An emergency stop button for a worn walking frame needs a housing at the right rear corner of the waist band, where wearer or helper can strike it forward. The band is 80 mm high and 10 mm thick, and its corner has an outer radius of 100 mm; from the bend's axis and the band's lower edge, two M4 threads lie 14 mm up, at 38° and 47° from sideways toward the rear, and the button's 84 × 40 mm lid faces rearward with its centre 84 mm outward, 92 mm back and 48 mm down, its long axis dropping outward by 28°. The button sits 20 mm outward from the lid's centre, along its long axis, and reaches 33 mm behind the lid's outer face, the lid is 3 mm thick with four screws at −36 and 0 mm along it and ±14 mm across, and the cable enters at the inner end through an M12 gland; ten a year, indoors.

A blow on the button tries to tip the case, so it needs more than two screws. A hanger 10 mm thick lies against the band's curved outer face and takes both M4 screws. Below it a shoe reaches in under the band and bears on its lower edge.

Case, hanger and shoe are one piece of sintered PA12. The curved seat and the 28° tilt would make a mould costly for ten pieces, and they add nothing to a print.

The box is 45 mm deep behind the lid, which leaves room behind the button's solder tabs for the wires to turn. Walls and floor are 2 mm, and 1.2 mm at the rounded edge between them, but the upper wall next to the hanger is 4 mm, as the blow passes through it. Four pillars take thread-forming screws for the lid. The gland's 12.4 mm hole sits near the lid, at the end away from the button.

The part in CadQuery (millimetres):

```python
"""Pendant case. The origin is the centre of the lid's outer face, with x outward along the tilted lid, y up across it and z to the rear."""

import math
import cadquery as cq

HIP_Z = 910
WAIST_SIZES, WAIST_SIZE = {"small": 340, "medium": 380, "large": 420}, "small"  # room for the wearer at the hips; this part is the same for all three
HIP_CAP_Z = -22
LINK_X = WAIST_SIZES[WAIST_SIZE] / 2 - HIP_CAP_Z  # from the wearer's middle to the inner face of the band's side
WAIST_Z = HIP_Z + 200
BAND_H = 80
BAND_T = 10
BAND_Y = 140
BAND_R = 90
LID_T = 3
PENDANT, PENDANT_AT, PENDANT_TILT, PENDANT_TURNS = (84, 40, 46), (6 - LINK_X, 142, WAIST_Z - 88), 28, (38, 47)
CLEAR = {2.5: 2.9, 3: 3.4, 4: 4.5, 5: 5.5, 6: 6.6, 8: 9}
PILOT = 2.3  # for 2.9 thread-forming screws


def polar(radius, angle):
    return radius * math.cos(math.radians(angle)), radius * math.sin(math.radians(angle))


def sector(inner, outer, start, end, bottom, top):
    middle = (start + end) / 2
    return (
        cq.Workplane("XY", origin=(0, 0, bottom))
        .moveTo(*polar(inner, start))
        .lineTo(*polar(outer, start))
        .threePointArc(polar(outer, middle), polar(outer, end))
        .lineTo(*polar(inner, end))
        .threePointArc(polar(inner, middle), polar(inner, start))
        .close()
        .extrude(top - bottom)
    )


def pendant_block(start, end, more=0):
    """The pendant's rounded outline, grown by more, from start down to end."""
    return (
        cq.Workplane("XY", origin=(0, 0, end))
        .rect(PENDANT[0] + 2 * more, PENDANT[1] + 2 * more)
        .extrude(start - end)
        .edges("|Z")
        .fillet(7 + more)
    )


RIGHT_CORNER = cq.Location((BAND_R - LINK_X, BAND_Y - BAND_R, 0))
PENDANT_PLACE = cq.Location(cq.Plane(PENDANT_AT, (-1, 0, 0), (0, 1, 0))) * cq.Location((0, 0, 0), (0, 0, 1), -PENDANT_TILT)
HANGER_T = 10
PENDANT_GLAND_Z = -15
PENDANT_SCREWS = [(-36, -14), (-36, 14), (0, -14), (0, 14)]

band, skin, span = PENDANT_PLACE.inverse * cq.Location((0, 0, WAIST_Z)), BAND_R + BAND_T, (176 - PENDANT_TURNS[1], 184 - PENDANT_TURNS[0])
corner = band * RIGHT_CORNER

case = pendant_block(-LID_T, -PENDANT[2] - 2).faces("<Z").edges().fillet(4)

bearer = sector(BAND_R, skin + HANGER_T, *span, -BAND_H / 2 - 42, -BAND_H / 2)  # bears under the band when the button is struck
hanger = sector(skin, skin + HANGER_T, *span, -BAND_H / 2, 22 - BAND_H / 2)
case = case.union(bearer.union(hanger).val().moved(corner))

# the cavity leaves the screw bosses and a thicker upper wall
bosses = cq.Workplane("XY", origin=(0, 0, -PENDANT[2])).pushPoints(PENDANT_SCREWS).circle(9 / 2).extrude(PENDANT[2] - LID_T)
upper_wall = cq.Workplane("XY").box(100, 10, 2 * PENDANT[2] + 10, centered=(True, False, True)).translate((0, PENDANT[1] / 2 - 4, 0))
case = case.cut(pendant_block(-LID_T, -PENDANT[2], -2).cut(bosses).cut(upper_wall))

gland = cq.Workplane("YZ", origin=(-PENDANT[0] / 2, 0, PENDANT_GLAND_Z)).circle(12.4 / 2).extrude(3)  # M12 gland
pilots = cq.Workplane("XY", origin=(0, 0, -11)).pushPoints(PENDANT_SCREWS).circle(PILOT / 2).extrude(11 - LID_T)
case = case.cut(gland).cut(pilots)

for turn in PENDANT_TURNS:
    hole = (
        cq.Workplane("YZ", origin=(skin - 1, 0, 14 - BAND_H / 2))
        .circle(CLEAR[4] / 2)
        .extrude(HANGER_T + 2)
        .rotate((0, 0, 0), (0, 0, 1), 180 - turn)
    )
    case = case.cut(hole.val().moved(corner))

result = case
```
